- Side plate of a trolley that runs on an I-beam's lower flange. One design serves both sides of two trolleys; 800 a year.
- Datum: the rail's underside at the trolley's middle; x along the rail, y up, in mm.
- Wheel axles, 12 mm ends: (±55, 46.3).
- Yoke that carries the wagon, M10: (±14, −108.5).
- Spacer bolts, M12: (±62, −85).
- Counter roller, M10: (72, −25.5), adjustable 1.5 downwards.
- Drive shaft, 20 mm, passing through at (0, −40) and dropping 2.5.
- Spring anchor, M12: (−104, −22).
- Switch, M4 threads: (−71, −44) and (−45, −44).
- Catch lugs, 6 thick, on the inner face: x = ±104, y from −10 to 28.
- A swivel stop strikes the inner face at y −130 to −124.
- Worst load: 5 kN up from the rail on the two axles together, 18 mm inside the inner face.
- Damp, ammonia.

The wheels hang inside the plate, so their load bends it outwards. 5 kN acts 18 mm from the inner face, 21 from mid-thickness in a 6 mm plate: 105 N m. The narrowest section is level with the axles: 193 mm wide, less 59 for a slot between them and 24 for their holes, leaves 110. Its modulus is 110 × 6²/6 = 660 mm³, so the stress is 160 MPa at most. S355 carries that twice over, and the plate stays flat, without folds.

I laser-cut the outline, 238 wide where the lugs are welded and narrower below, down to −136 so that the swivel stop meets solid plate. The axle holes are reamed to 12.05, because they set the wheels in line. The counter roller gets an upright slot with 1.5 mm of travel, for rails with a thick flange. The shaft hole is 25 mm, which lets the 20 mm shaft drop 2.5.

Every plate has every hole, used or not: one part number costs less than four. The lugs then make two hands of it: left plates get them on one face, right plates on the other. Powder coat goes on after the lugs are welded, with the axle holes and the M4 threads plugged: 0.06 to 0.1 mm of coat on the wall would close 12.05 to less than the axle's 12.

The part in CadQuery (millimetres):

```python
"""Trolley plate. One plate for both sides of both trolleys: x along the rail, y up."""

import cadquery as cq

CLEAR = {3: 3.4, 4: 4.5, 5: 5.5, 6: 6.6, 8: 9, 10: 11, 12: 13}
RAIL_FLANGE = 6.3
PLATE_T = 6
WHEEL_D = 80
WHEEL_BASE = 110
TIE_Y = 62
TIE_Z = -85
LUG_Y = 104
YOKE_H = 25
YOKE_TOP = -96
YOKE_BOLTS = 28
TONGUE_Z = -130
WHISKER_AT = (-58, -44)
WHISKER_SCREWS = 26
COUNTER_D = 50
COUNTER_Y = 72
COUNTER_GAP, COUNTER_SLOT = 0.5, 1.5  # set with a feeler under the rail; the slots take a thick flange to EN 10034
TYRE_D = 80
SHAFT_HOLE = 25
HANGER_Y = -104
HANGER_Z = -22
AXLE_Z = RAIL_FLANGE + WHEEL_D / 2
CROSS_SHAFT_Z, COUNTER_Z = -TYRE_D / 2, -COUNTER_D / 2 - COUNTER_GAP
SIDES = (-1, 1)

TROLLEY_HOLES = {
    "axle": (12.05, [(end * WHEEL_BASE / 2, AXLE_Z) for end in SIDES]),
    "tie": (CLEAR[12], [(end * TIE_Y, TIE_Z) for end in SIDES]),
    "yoke": (CLEAR[10], [(end * YOKE_BOLTS / 2, YOKE_TOP - YOKE_H / 2) for end in SIDES]),
    "hanger": (CLEAR[12], [(HANGER_Y, HANGER_Z)]),
    "shaft": (SHAFT_HOLE, [(0, CROSS_SHAFT_Z)]),
    "whisker": (4, [(WHISKER_AT[0] + end * WHISKER_SCREWS / 2, WHISKER_AT[1]) for end in SIDES]),
}

half = [(76, TONGUE_Z - 6), (80, -50), (LUG_Y + 15, -34), (LUG_Y + 15, 28), (70, AXLE_Z + 22)]
plate = (
    cq.Workplane("XY")
    .polyline(half + [(-x, y) for x, y in reversed(half)])
    .close()
    .extrude(PLATE_T)
    .edges("|Z")
    .fillet(12)
    .faces(">Z")
    .workplane(origin=(0, 0, 0))
    .pushPoints([(0, AXLE_Z - 4)])
    .slot2D(60, 28)
    .cutThruAll()
    .faces(">Z")
    .workplane(origin=(0, 0, 0))
    .pushPoints([(COUNTER_Y, COUNTER_Z - COUNTER_SLOT / 2)])
    .slot2D(COUNTER_SLOT + 10.5, 10.5, 90)
    .cutThruAll()
)
for d, spots in TROLLEY_HOLES.values():
    plate = plate.faces(">Z").workplane(origin=(0, 0, 0)).pushPoints(spots).hole(d)

result = plate
```
